- A dump cart's crossbeam tilts on a bolt through two of these parts, which tie it to the drawbar's clevis.
- Datum: the tilt bolt's axis, level and across the cart.
- Beam: 40 mm square tube with 4 mm corner radii and a 3 mm wall. Its front face is 37 mm behind the datum, and its mid-height is level with it.
- Bolt: M10 with a plain shank, free to turn.
- The clevis between the pair is 63 mm wide, with 0.5 mm of play on each side.
- Load: a 400 N side force at the hitch, 975 mm ahead, pulls one ear and pushes the other with 5.7 kN.
- Exposed to rain and mud. 40,000 a year.

Each ear takes 5.7 kN straight along its length, as pull or push. The clevis also pushes one ear sideways with the 400 N, 37 mm from the beam. At the 32 × 5 mm root this bends the plate with 400 × 37 / (32 × 5² / 6) = 111 MPa, and the pull or push adds 5,700 / (32 × 5) = 36 MPa. Together that is 147 MPa, against a yield of 235 MPa, so a flat plate welded edge-on to the beam is enough. In 5 mm S235 the bolt bears with 5,700 / (10 × 5) = 114 MPa, about half the yield.

The danger is the beam's 3 mm front wall, which would bend if the force came in at its middle. So the root is 32 mm high, the whole flat between the corner radii. The weld's ends then lie next to the beam's top and bottom walls, which take the force edgewise.

From the root the plate narrows slightly to a rounded end, 15 mm beyond the bolt's axis. That leaves 9.75 mm of steel around the hole. The hole is 10.5 mm, so the bolt still turns once the ear is powder coated.

Outline and hole are cut in one stroke, which fixes the hole's distance from the welding edge. Both sides use the same piece.

CAD program (CadQuery, mm):

```python
"""Pivot ear, laid flat: the tilt bolt's axis is Z, the beam lies toward +X, and +Y is up on the cart."""

import cadquery as cq

BEAM = 40
EAR_T, EAR_R, EAR_ROOT, TILT_Y = 5, 15, 32, -57
PIVOT_HOLE = 10.5
EAR_BACK = -TILT_Y - BEAM / 2
EAR = [(EAR_BACK, -EAR_ROOT / 2), (EAR_BACK, EAR_ROOT / 2), (-EAR_R, EAR_R), (-EAR_R, -EAR_R)]

ear = (
    cq.Workplane("XY")
    .polyline(EAR)
    .close()
    .extrude(EAR_T)
    .edges("|Z and <X")
    .fillet(EAR_R - 1)
    .faces(">Z")
    .workplane(origin=(0, 0, 0))
    .hole(PIVOT_HOLE)
)

result = ear
```
